Where a robot's upper arm twists, a red band should mark the joint and hide the gap. The arm's cover below the joint is in two halves, front and rear, that come off separately; the band must not hold them together.

Datum: the twist axis, at the cover's upper rim. The rim is a slightly squared circle, 98 mm wide both ways, with a 2 mm wall. The cover above begins 7 mm higher and turns 175 degrees either way against it. Inside, the corners of a metal frame stand 46 mm from the axis and rise 3 mm above the rim.

It bears no load and only has to survive a brush of the sleeve. For 20 robots with two arms each, make it so that one shape fits everywhere.

Since the cover's halves come off separately, I split the band too: each half is bonded to the rim of its own cover half. The rim is symmetrical, so the same half serves front and rear, left and right. That makes four per robot, 80 a year, from one shape.

Outside, it follows the rim's squared circle, so no step shows. Inside, it is a plain round bore of 94 mm, which clears the frame's corners by 1 mm. That leaves 2 mm of width at the narrowest point, the same as the wall it stands on, and more at the corners.

It is 6 mm high. Of the 7 mm gap, 1 mm remains for the cover above to turn freely. Each end stops 0.15 mm short, so the halves meet with the cover's own 0.3 mm seam.

PA12 powder printing suits such a thin part without a tool, and it takes the red paint.

CAD program (FreeCAD, mm):

```python
"""Seam ring. Half of the red ring at the upper arm's twist seam; each cover half carries one on its rim."""

import math
import FreeCAD as App
import Part
from FreeCAD import Vector

RAIL = 43.5
SEAM = 0.3
UPPER_YOKE = [(52, -52, 52, -72, -12, 3.4), (-10, -52, 52, -72, -4, 3.4), (-50, -51, 51, -71, 26, 3.3), (-85, -50, 50, -64, 46, 2.7), (-112, -49.5, 49.5, -54, 49.5, 2.2), (-132, -49, 49, -50, 49, 2.1)]
UPPER_ARM_ROWS = [(-139, -49, 49, -49, 49, 2.2), (-185, -47, 48, -48, 48, 2.4), (-230, -40, 45, -46, 44, 2.7), (-262, -28, 43, -43.5, 43, 2.9), (-290, -18, 40, -43.5, 43, 3.2), (-345, -16, 37, -43.5, 42, 3.4)]


def section(z, x0, x1, y0, y1, n):
    """A superellipse across z."""
    turns = [math.radians(36 + k) for k in range(361)]
    full = lambda t: math.copysign(abs(t) ** (2 / n), t)
    fine = [Vector((x0 + x1) / 2 + (x1 - x0) / 2 * full(math.cos(t)), (y0 + y1) / 2 + (y1 - y0) / 2 * full(math.sin(t)), z) for t in turns]
    run = [0]
    for a, b in zip(fine, fine[1:]):
        run.append(run[-1] + (b - a).Length)
    points = []
    i = 0
    for k in range(20):
        s = run[-1] * k / 20
        while run[i + 1] <= s:
            i += 1
        points.append(fine[i] + (fine[i + 1] - fine[i]) * ((s - run[i]) / (run[i + 1] - run[i])))
    curve = Part.BSplineCurve()
    curve.interpolate(Points=points, PeriodicFlag=True, Parameters=list(range(21)))
    return Part.Wire([curve.toShape()])


height = UPPER_YOKE[-1][0] - UPPER_ARM_ROWS[0][0] - 1
outer = Part.Face(section(0, *UPPER_ARM_ROWS[0][1:]))
ring = outer.extrude(Vector(0, 0, height))
ring = ring.cut(Part.makeCylinder(RAIL + 3.5, height + 2, Vector(0, 0, -1)))
ring = ring.common(Part.makeBox(120, 60, height + 2, Vector(-60, -60 - SEAM / 2, -1)))

result = ring
Part.show(result)
```
